A motion platform can stand directly on the floor, without its levelling feet. Then pads under its crossbars help to carry it. Design the pad for one half of a crossbar. Datum: x outward, y from the crossbar's middle.

- Underside available: from x = 69 to an outer edge that runs from (106, 36) out to (117, 62) and on to (97, 140). Between y = 84 and 134 the steel starts only at x = 83; a soft buffer fills the notch before it, flush with the underside. Beyond y = 134 the steel starts at x = 74.
- A levelling foot with a 60 mm base may sit at (89, 0), with the pad in place.
- An M10 floor anchor passes an 11 mm hole at (97, 66).
- Nearby cranks swing down to 3.4 mm below the bar's underside and must never touch the floor.
- Load: up to 2.2 kN on each pad.
- Hard indoor floors, with some oil and cleaning fluid.
- Two for each of three crossbars, 360 a year.

Thickness comes first. The cranks need 3.4 mm and some air, so I take 8 mm, which leaves 4.6 mm. If the rubber gives 1 mm under load, 3.6 mm still remain.

The outline follows the crossbar just inside its edges, from y = 45 to 139, with one recess in the outer edge. That keeps it 15 mm away from the foot's base and uses most of the bar. Only at the inner edge, between y = 134 and 136, a sliver stands out from under the steel, by 1.3 mm at most, which does no harm. Of its 3,100 mm² about 2,450 lie under steel, so 2.2 kN gives 0.9 MPa, which a solid rubber sheet takes without bulging far.

NBR stands oil and cleaners. The pad is flat and has no moulded detail, so it is cut from sheet, and turned over it serves the other half of the bar. One drawing covers all six.

The anchor passes a 14 mm hole, 3 mm wider than the bar's, so the stud does not catch the rubber if the pad is glued slightly off. Corners are rounded by 1.5 mm.

The part in FreeCAD (millimetres):

```python
"""Bar pad."""

import FreeCAD as App
import Part
from FreeCAD import Vector

PAD_T = 8
ANCHOR_AT = (97, 66)
ANCHOR_D = 11


def outline(corners):
    """A face through corners (x, y)."""
    points = [Vector(x, y, 0) for x, y in corners]
    return Part.Face(Part.makePolygon(points + points[:1]))


def drill(shape, places, d):
    """Round holes through the pad."""
    for x, y in places:
        shape = shape.cut(Part.makeCylinder(d / 2, PAD_T + 2, Vector(x, y, -1)))
    return shape


part = outline([(70, 45), (70, 130), (76, 139), (96, 139), (100, 122), (94, 120), (99, 100), (105, 102), (114, 64), (108, 45)]).extrude(Vector(0, 0, PAD_T))
upright = [e for e in part.Edges if e.BoundBox.ZLength > PAD_T / 2]
part = part.makeFillet(1.5, upright)
part = drill(part, [ANCHOR_AT], ANCHOR_D + 3)

result = part
Part.show(result)
```
